- Datum: x toward the user, y to his right, z up from the bench, mid-machine.
- Upper cover of a reagent dispenser; keeps fingers and 50 ml spills out, carries the controls.
- Stands on a deck at z 85. Steel ears have M4 threads at z 95: x −10, y ±165.4; x −153.4, y ±100. A curb 1.4 thick and 4.5 high runs round the deck's opening; at the ears it reaches y ±167.3 and x −155.3.
- A lift inside reaches z 205.
- Through its front pass a pump (y −113 to −53, z 104 to 196), a sliding L-shaped guard (walls 3.5, y −127 to −9, z 145 to 213.5) and a carrier's arm (y −42 to 153, below z 98).
- The guard's track hangs at x −129, −68, −7, y −152.6, z 207.
- Controls tilt 24.5°, upslope from (12.5, 102, 151.5): foil 102 x 160 x 0.3; display 77 x 64 at 107.5; keys (0; 11.5, 27, 43, 59.5), (±25, 27), (±23, 53.5), (±41, 43); board 9.5 below, holes (±43; 12, 63, 112).
- 70% ethanol; 1,000 yearly.

One shell has to cover a tall lift on the left and offer a sloping console on the right. I mould it in flame-retardant PC-ABS with 3 mm walls. The crown stands at z 224 over the lift and drops to the console beside it.

The sides have 1.5° draft. The display opening and the ten 10 mm key holes run straight down through the slope, so they need no slides. The front mouth does need one. It follows the guard's L-section with 0.7 mm above it. Between mouth and arm slot stays a post only 4.5 mm wide, a weak spot. Nor can the mouth alone keep fingers out: with the pump up, it stays open below the pump, 72 mm wide and 67 mm high, and a belt pulley turns 45 mm behind it. The arm slot, with 10.5 mm free above the curb, lets slim fingers in too. Fixed covers can't close either opening, as pump and arm travel in them. So I ask the guard's designer for a hinged clear cover over pump and carrier, down to the deck, with no gap over 6 mm. Inside, it reaches x 176, y −142 to 158 and z 220, but right of y 5 only z 143, which leaves the console free. A slit rubber lip on it fills the priming vessel's trough and lets the tubes out. Elsewhere the deck's front edge lies 11 to 19 mm behind x 176, so the cover's lower edge turns in to meet it. Down through the trough and up again, the tubes need about 500 mm to reach the floor of a 1 l bottle, but only 400 mm hang free, so I ask the pump's designer for tubes 150 mm longer. I ask the deck's designer for a coded magnetic safety switch under the deck's front edge, which cuts the motors' power when the cover is lifted, and for a second safety switch that cuts it when the priming vessel is taken out, as the vessel's empty channel lets fingers in under the cover, 67 mm wide and 25 mm high. Without cover and both switches the machine must not run.

The cover turns on the hood's crown, which has four 4.5 mm holes for its hinges. In 3 mm plastic it weighs about 0.4 kg and pulls on them with up to 0.5 N m, so two friction hinges of 0.3 N m each hold it open. Their leaves are tapped M4 and lie on gaskets against spills. The screws go in from inside, with low heads, as the guard slides 7 mm below the roof.

A recess 0.3 mm deep takes the foil flush. Three bosses hang from the roof for the guard's track, and six stand under the console for the board. The board's pilots and the four 4.5 mm screw holes at the steel ears do not follow the mould's pull, so they are drilled in a jig.

PC-ABS can crack under ethanol where it is stressed, so the M4 screws get only 0.4 N m. This is to be tested.

The model, in CadQuery:

```python
"""Hood."""

from math import cos, radians, sin, tan
import cadquery as cq

SIDES = (-1, 1)
CLEAR = {3: 3.4, 4: 4.5}
WALL, DRAFT = 3, 1
DECK_Z = 85
CURB_T, CURB_H = 1.4, 4.5  # the curb is higher than a puddle stands
HOOD_X, HOOD_W, HOOD_R, HOOD_DRAFT = (-157, 21), 338, 14, 1.5
CROWN_X, CROWN_Z, CROWN_R = -25, 224, 2100
CONSOLE = cq.Plane((12.5, 102, 151.5), (0, 1, 0), (sin(radians(24.5)), 0, cos(radians(24.5))))
SCOOP_X, SCOOP_R, SCOOP_LEAN, SCOOP_SKEW = -93, 22, 8, 3
MOUTH_Y, SLOT_Y, SLOT_Z = (-119.5, -47.5), (-43, 157), 100
EAR_X, EAR_Y, EAR_Z = -10, 100, 95
FOIL_W = 102
FOIL_L = 160
FOIL_T = 0.3
ARROW_KEYS = [(0, 27), (0, 43), (0, 11.5), (-25, 27), (25, 27)]
RUN_KEYS = [(-41, 43), (-23, 53.5), (0, 59.5), (23, 53.5), (41, 43)]
SCREEN_Y = 107.5
DISPLAY = (77, 64, 8.5)
PANEL_DROP = 9.5
PANEL_PILOT = (2.2, 7)
PANEL_HOLES = [(s * 43, y) for y in (12, 63, 112) for s in SIDES]
GUARD_AT = (135, -126.5, 213.5)
GUARD_W = 117.5
GUARD_H = 68.5
GUARD_T = 3.5
GUARD_R = 10
GUARD_DRAFT = 0.5
RUNNER_X = -15
RUNNER_Z = 189
TRACK = cq.Location(
    (RUNNER_X, GUARD_AT[1] - 0.6 + (RUNNER_Z - GUARD_AT[2] + GUARD_H) * tan(radians(GUARD_DRAFT)), RUNNER_Z),
    (-GUARD_DRAFT, 0, 0),
)
TRACK_Z = (-24.5, 18)
TRACK_SCREWS = [(x, -26) for x in (-114, -53, 8)]
EAR_W = 18
HINGE_HOLES = [(0, y) for y in (-128, -104, -44, -20)]  # two hinges carry the clear cover over pump and carrier


def both(size):
    return -size / 2, size / 2


def slab(x, y, z, r, taper=0):
    """A block between the given limits, with upright corners of radius r; it narrows from z[0] to z[1] by taper."""
    outline = cq.Sketch().rect(x[1] - x[0], y[1] - y[0]).vertices().fillet(r)
    return (
        cq.Workplane("XY", origin=(sum(x) / 2, sum(y) / 2, z[0]))
        .placeSketch(outline)
        .extrude(z[1] - z[0], taper=taper)
    )


def upright(outline, height):
    """Upright prisms from the floor of the foil's recess; the outline is drawn flat, in the console's coordinates."""
    floor = CONSOLE.location * cq.Location((0, 0, -FOIL_T))
    prisms = [cq.Solid.extrudeLinear(w.moved(floor), [], cq.Vector(0, 0, height)) for w in outline.vals()]
    return cq.Workplane(obj=cq.Compound.makeCompound(prisms))


def hood_body(wall=0):
    """The hood's outside; with a wall, the room inside it."""
    body = slab(
        (HOOD_X[0] + wall, HOOD_X[1] - wall),
        both(HOOD_W - 2 * wall),
        (DECK_Z, CROWN_Z + 5),
        HOOD_R - wall,
        HOOD_DRAFT,
    )
    crown = (
        cq.Workplane("XZ", origin=(CROWN_X, 0, CROWN_Z - CROWN_R))
        .circle(CROWN_R - wall)
        .extrude(HOOD_W, both=True)
    )
    corner = (SCOOP_X - wall, -wall)
    scoop = (
        cq.Sketch()
        .polygon([
            corner,
            (120, -wall),
            (120, 120),
            (SCOOP_X - wall - 120 * tan(radians(SCOOP_LEAN)), 120),
            corner,
        ])
        .vertices(cq.NearestToPointSelector((corner[0], corner[1], 0)))
        .fillet(SCOOP_R + wall)
    )
    scoop_at = (
        CONSOLE.location
        * cq.Location((0, 0, 0), (0, 0, 1), -SCOOP_SKEW)
        * cq.Location((0, 0, 0), (1, 0, 0), 90)
    )
    body = body.intersect(crown).cut(
        cq.Workplane(cq.Plane(scoop_at)).placeSketch(scoop).extrude(250, both=True)
    )
    body = (
        body.faces(">Z")
        .edges()
        .filter(lambda e: -5 < e.Center().y < 130 and HOOD_X[0] + 14 < e.Center().x < HOOD_X[1] - 12)
        .fillet(10 - wall)
    )
    walls = [f for f in body.faces().vals() if f.BoundingBox().zmin < DECK_Z + 1]
    edges = [e for f in walls for e in f.Edges()]
    rim = [e for e in edges if sum(e.isSame(other) for other in edges) == 1]
    return body.newObject(rim).fillet(6 - wall)


def hood_mouth():
    """The openings in the hood's front: for pump and guard, and for the carrier's arm."""
    y, z = GUARD_AT[1:]
    left, right = y - 1.2, y + GUARD_W + 0.5
    low, top = z - GUARD_H - 0.7, z + 0.7
    shape = (
        cq.Sketch()
        .polygon([
            (left, low),
            (MOUTH_Y[0], low),
            (MOUTH_Y[0], DECK_Z),
            (MOUTH_Y[1], DECK_Z),
            (MOUTH_Y[1], z - GUARD_T - 0.3),
            (right, z - GUARD_T - 0.3),
            (right, top),
            (left, top),
            (left, low),
        ])
        .vertices(cq.NearestToPointSelector((left, top, 0)))
        .fillet(GUARD_R + 0.7)
    )
    front = HOOD_X[1] - 9
    slot = (
        cq.Workplane("YZ", origin=(front, 0, 0))
        .moveTo(sum(SLOT_Y) / 2, (DECK_Z + SLOT_Z) / 2)
        .rect(SLOT_Y[1] - SLOT_Y[0], SLOT_Z - DECK_Z)
        .extrude(60)
    )
    return cq.Workplane("YZ", origin=(front, 0, 0)).placeSketch(shape).extrude(60).union(slot)


def console_windows():
    """Upright holes through the console, for the display and the ten switches."""
    display = cq.Workplane("XY").moveTo(0, SCREEN_Y + 0.5).rect(DISPLAY[0], DISPLAY[1] + 2).offset2D(1)
    keys = cq.Workplane("XY").pushPoints([(x, y + 0.5) for x, y in ARROW_KEYS + RUN_KEYS]).circle(5)
    return upright(display.add(keys), -((WALL - FOIL_T) / CONSOLE.zDir.z + 0.1))


def hood_room():
    """The inside of the hood, less its bosses."""
    room = hood_body(WALL)

    # clears the deck's curb at the ears
    grow = CURB_T + 0.25
    ear, rim = EAR_W / 2 + 1 + grow, WALL + 0.1 - grow
    z = (DECK_Z, DECK_Z + CURB_H + 0.5)
    room = room.union(slab((EAR_X - ear, EAR_X + ear), both(HOOD_W - 2 * rim), z, 1 + grow, HOOD_DRAFT))
    for s in SIDES:
        room = room.union(
            slab((HOOD_X[0] + rim, 0), (s * EAR_Y - ear, s * EAR_Y + ear), z, 1 + grow, HOOD_DRAFT)
        )

    for x, y in TRACK_SCREWS:
        foot = cq.Vector(*(TRACK * cq.Location((x, y, TRACK_Z[1]))).toTuple()[0])
        room = room.cut(cq.Workplane(obj=cq.Solid.makeCone(7 / 2, 7.6 / 2, 17, foot)))
        room = room.union(cq.Workplane(obj=cq.Solid.makeCone(2.8 / 2, 2.55 / 2, 12, foot)))

    below = cq.Workplane(CONSOLE).workplane(offset=-PANEL_DROP).rect(400, 400).extrude(-50)
    for hole in PANEL_HOLES:
        x, y, z = CONSOLE.toWorldCoords((hole[0], hole[1], -PANEL_DROP)).toTuple()
        boss = slab((x - 3, x + 6), (y - 2.9, y + 2.9), (z - 4, z + 11), 2.8, -DRAFT)
        room = room.cut(boss.cut(below))
    return room


def hood_outside():
    foil = (
        cq.Workplane("XY")
        .moveTo(0, (FOIL_L + 0.4) / 2)
        .rect(FOIL_W + 0.8 - 2 * 2.4, FOIL_L + 1.2 - 2 * 2.4)
        .offset2D(2.4)
    )
    return hood_body().cut(upright(foil, 2))


def hinge_holes():
    """Upright holes through the crown, for the clear cover's hinges."""
    return (
        cq.Workplane("XY", origin=(0, 0, CROWN_Z - WALL - 2))
        .pushPoints(HINGE_HOLES)
        .circle(CLEAR[4] / 2)
        .extrude(WALL + 4)
    )


def hood_moulding():
    return hood_outside().cut(hood_room()).cut(hood_mouth()).cut(console_windows()).cut(hinge_holes())


hood = hood_moulding()
for s in SIDES:
    hood = hood.cut(
        cq.Workplane("XZ", origin=(EAR_X, s * (HOOD_W / 2 - 0.2 + 1), EAR_Z))
        .circle(CLEAR[4] / 2)
        .extrude(s * (WALL + 2))
    )
hood = hood.cut(
    cq.Workplane("YZ", origin=(HOOD_X[0] + 0.2 - 1, 0, EAR_Z))
    .pushPoints([(s * EAR_Y, 0) for s in SIDES])
    .circle(CLEAR[4] / 2)
    .extrude(WALL + 2)
)
hood = hood.cut(
    cq.Workplane(CONSOLE)
    .workplane(offset=-PANEL_DROP)
    .pushPoints(PANEL_HOLES)
    .circle(PANEL_PILOT[0] / 2)
    .extrude(PANEL_PILOT[1])
)

result = hood
```
